A cabinet's tall perforated front door bends easily along its handle edge. This part stiffens that edge above the handle and holds two rubber bumpers. Sizes run inward from the door's handle edge, up from mid-height and back from the skin's inner face.

- The skin is flat for 46 from the edge, then slopes forward. Its folded edge is 19 deep.
- The handle's opening ends at 67; hands and tools need room beyond it.
- The door's end cap has a lip that starts at 938.5, in line with the part's back.
- Bumpers push in from behind, 14 inward, at heights 158 and 918. Their necks are 8 square and grip sheet of 1.5. Each presses with 20 N.
- The door is pulled with 200 N at its handle.
- Welded in, then painted. 30,000 a year.

An open edge twists; a closed one doesn't. So the part is an angle that makes a box with the skin and its folded edge.

One leg stands on the skin 41 mm in, still on the flat. It is 20.5 high, so the other leg, 41 wide, lies over the folded edge with its own 1.5 mm thickness. That thickness also suits the bumpers' necks, which go through two 8 mm square holes.

It runs from 122 to 938.5 above mid-height. The lower end leaves 55 mm beyond the handle's opening, and the upper end butts against the cap's lip. Three slots of 18 × 117 mm lie between the bumpers.

The section is the same all along, so it is punched and roll formed from DC01 coil and cut off. It is welded to the skin and coated with the door.

The model, in FreeCAD:

```python
"""Upper stile. x runs from the door's middle to its handle edge at 298, y backward with the skin's inner face at -26.5, z up from mid-height."""

import FreeCAD as App
import Part
from FreeCAD import Vector

T = 1.5
DOOR_H = 1910
DOOR_X = 298
DOOR_IN = -6
DOOR_OUT = -28
STILE_X, STILE_SLOT, STILE_SLOT_X, CAP_LIP = 257, (18, 117), 278, 18
STILE_END, LOCK_GAP, BUMPER_X, BUMPER_Z = DOOR_H / 2 + T - CAP_LIP, 122, 284, (158, 918)

# Folded strip, with inner bend radius T
bend = Vector(STILE_X + 2 * T, DOOR_IN - 2 * T, LOCK_GAP)
outer_bend = Part.makeCircle(2 * T, bend, Vector(0, 0, 1), 90, 180)
inner_bend = Part.makeCircle(T, bend, Vector(0, 0, 1), 90, 180)
back_leg = Part.makePolygon([
    Vector(bend.x, DOOR_IN, LOCK_GAP),
    Vector(DOOR_X, DOOR_IN, LOCK_GAP),
    Vector(DOOR_X, DOOR_IN - T, LOCK_GAP),
    Vector(bend.x, DOOR_IN - T, LOCK_GAP),
])
side_leg = Part.makePolygon([
    Vector(STILE_X + T, bend.y, LOCK_GAP),
    Vector(STILE_X + T, DOOR_OUT + T, LOCK_GAP),
    Vector(STILE_X, DOOR_OUT + T, LOCK_GAP),
    Vector(STILE_X, bend.y, LOCK_GAP),
])
profile = Part.Wire([outer_bend] + back_leg.Edges + [inner_bend] + side_leg.Edges)
stile = Part.Face(profile).extrude(Vector(0, 0, STILE_END - LOCK_GAP))

# Slots and bumper holes through the back leg
cutters = []
r = STILE_SLOT[0] / 2
half = STILE_SLOT[1] / 2 - r
y = DOOR_IN - 3
for z in (536 - 264, 536, 536 + 264):
    top_right = Vector(STILE_SLOT_X + r, y, z + half)
    top_left = Vector(STILE_SLOT_X - r, y, z + half)
    bottom_left = Vector(STILE_SLOT_X - r, y, z - half)
    bottom_right = Vector(STILE_SLOT_X + r, y, z - half)
    slot = Part.Wire([
        Part.Arc(top_right, Vector(STILE_SLOT_X, y, z + half + r), top_left).toShape(),
        Part.makeLine(top_left, bottom_left),
        Part.Arc(bottom_left, Vector(STILE_SLOT_X, y, z - half - r), bottom_right).toShape(),
        Part.makeLine(bottom_right, top_right),
    ])
    cutters.append(Part.Face(slot).extrude(Vector(0, 6, 0)))
for z in BUMPER_Z:
    cutters.append(Part.makeBox(8, 6, 8, Vector(BUMPER_X - 4, y, z - 4)))

result = stile.cut(cutters)
Part.show(result)
```
